- Ties a plate reader's stage to its drive belt.
- Datum: the underside of the stage's saddle, at the front one of two 3.4 mm holes; the second is 10 mm behind it.
- Belt: endless GT2, 2 mm tooth pitch, 6 mm wide, already on its pulleys when the clamp is fitted from above. The run to be held lies to the left: toothed face at 5.7 mm, back at 7.1 mm, edges 3 and 9 mm below the saddle.
- A loose steel strip, 1.5 mm thick, lies against the belt's back to spread the grip.
- Room: the belt's other run is 5.7 mm to the right, a lens bar 17 mm to the left. Screw heads pass 11.3 mm below the saddle. With the stage right in, a pulley flange stands 15 mm behind the datum.
- Pull: a 0.25 N m motor on a 40 mm-a-turn pulley gives 0.25 x 2π / 0.04 = 39 N, with quick reversals.
- 600 a year.

An endless belt can't be threaded through a hole, so the clamp is a block with a slot open at the bottom, lowered over the belt. It is milled from aluminium, 17.5 x 18 x 10 mm, and left bare.

The slot is 3 mm wide: 1.4 for the belt, 1.5 for the steel strip and 0.1 of play. It is 7 mm deep, which leaves a 3 mm web to join the two jaws under the saddle.

Friction alone could slip as the stage reverses. The right jaw therefore has nine round grooves at 2 mm pitch for the belt's teeth, and each takes 39 / 9 = 4.3 N. Two M3 set screws in the left jaw, 4.8 mm thick, press on the strip and keep the teeth in.

The right jaw is 9.7 mm thick, as it also holds the two M3 threads for the saddle's screws. It ends 1.7 mm short of the belt's other run. At the rear the block stops 1 mm before the pulley's flange with the stage right in.

CAD program (FreeCAD, mm):

```python
"""Belt clamp, drawn where it sits in the plate reader: X to the right, Y to the rear, Z up.

The brief's datum, the front hole at the saddle's underside, is at (24, 78, 122.5).
"""

import FreeCAD as App
import Part
from FreeCAD import Vector

X = Vector(1, 0, 0)
Z = Vector(0, 0, 1)


def grid(xs, ys, zs):
    return [Vector(x, y, z) for x in xs for y in ys for z in zs]


SHEET = 1.5
DECK = 109.5
GUIDE_H = 13
SADDLE = DECK + GUIDE_H
BELT_X = 24
BELT_Z = DECK + 7
BELT_T = 1.4
PULLEY_R = 5.7
CLAMP_X, CLAMP_Y, CLAMP_H, BELT_SLOT_Z, SHOE_X = (10.5, 28), (74, 92), 10, BELT_Z + 3, BELT_X - PULLEY_R - BELT_T - SHEET
CLAMP_SCREWS = grid([24], (78, 88), [SADDLE])
GRIP_SCREWS = grid([SHOE_X], (78, 88), [BELT_Z])
JAW_GROOVES, GROOVE_D = grid([BELT_X - PULLEY_R + 0.15], range(CLAMP_Y[0] + 1, CLAMP_Y[1], 2), [BELT_SLOT_Z]), 1.2  # GT2 teeth


def block(xs, ys, zs):
    return Part.makeBox(*(abs(b - a) for a, b in (xs, ys, zs)), Vector(min(xs), min(ys), min(zs)))


def posts(points, way, d, length):
    return [Part.makeCylinder(d / 2, length, p, way) for p in points]


clamp = block(CLAMP_X, CLAMP_Y, (SADDLE - CLAMP_H, SADDLE))
clamp = clamp.cut(block((SHOE_X - 0.1, BELT_X - PULLEY_R), CLAMP_Y, (SADDLE - CLAMP_H, BELT_SLOT_Z)))
clamp = clamp.cut(posts(CLAMP_SCREWS, -Z, 3, CLAMP_H))
clamp = clamp.cut(posts(JAW_GROOVES, -Z, GROOVE_D, BELT_SLOT_Z - (SADDLE - CLAMP_H)))
clamp = clamp.cut(posts(GRIP_SCREWS, -X, 3, 10))

result = clamp.removeSplitter()
Part.show(result)
```
